- Connects a thin mast to a flat surface. One foot stands on a drone's roof, and an identical one, upside down, carries the satellite receiver on top.
- Mast: aluminium tube, 6 mm outside, 1 mm wall, 138 mm long, square to both surfaces.
- Roof: 3 mm laminate lid. Receiver: 54 mm diameter, 35 g. Both take three M3 screws on a 26 mm circle.
- The receiver's compass needs the two ends lined up in rotation, so the joint must be adjustable and then stay put.
- Worst load: a hand knocks the receiver sideways with 20 N.
- Rain, rotor vibration. 100 a year.

A 20 N knock at the receiver puts about 2.8 N m into the lower foot. A 14 mm deep socket turns that into a couple of roughly 300 N on the tube, which aluminium takes without denting. The post round it is 14 mm across and 18 mm high.

The socket is 6.1 mm wide, 0.05 mm clear all round for adhesive. An M3 set screw, 11 mm up, holds the mast while the receiver is turned into line and the glue cures; afterwards it backs up the bond. The tube stands on a shoulder left by a 4 mm through bore.

The flange is 36 mm wide and 3 mm thick. On the 26 mm circle the screw heads clear the post by about 3 mm, and the holes keep 3 mm to the rim.

Everything but the screw holes is round about one axis, so I turn it from 6061 bar, drill it in a jig and anodise it.

CAD program (CadQuery, mm):

```python
"""Mast foot."""

import cadquery as cq

MAST_D = 6
MAST_WALL = 1
FOOT_D, FOOT_T, FOOT_POST, FOOT_H, FOOT_PCD, FOOT_SEAT, FOOT_SET = 36, 3, 14, 18, 26, 14, 11
BOND = 0.05
CLEAR = {3: 3.4, 4: 4.5}

MAST_SOCKET = MAST_D + 2 * BOND

foot = (
    cq.Workplane("XY")
    .circle(FOOT_D / 2)
    .extrude(FOOT_T)
    .faces(">Z")
    .workplane()
    .polarArray(FOOT_PCD / 2, 90, 360, 3)
    .hole(CLEAR[3])
    .faces(">Z")
    .workplane()
    .circle(FOOT_POST / 2)
    .extrude(FOOT_H - FOOT_T)
    .faces(">Z")
    .workplane()
    .cboreHole(MAST_D - 2 * MAST_WALL, MAST_SOCKET, FOOT_SEAT)
    .faces(">Z")
    .edges()
    .chamfer(0.3)
)

set_screw = cq.Workplane("XZ", origin=(0, 0, FOOT_SET)).circle(3 / 2).extrude(FOOT_POST)

result = foot.cut(set_screw)
```
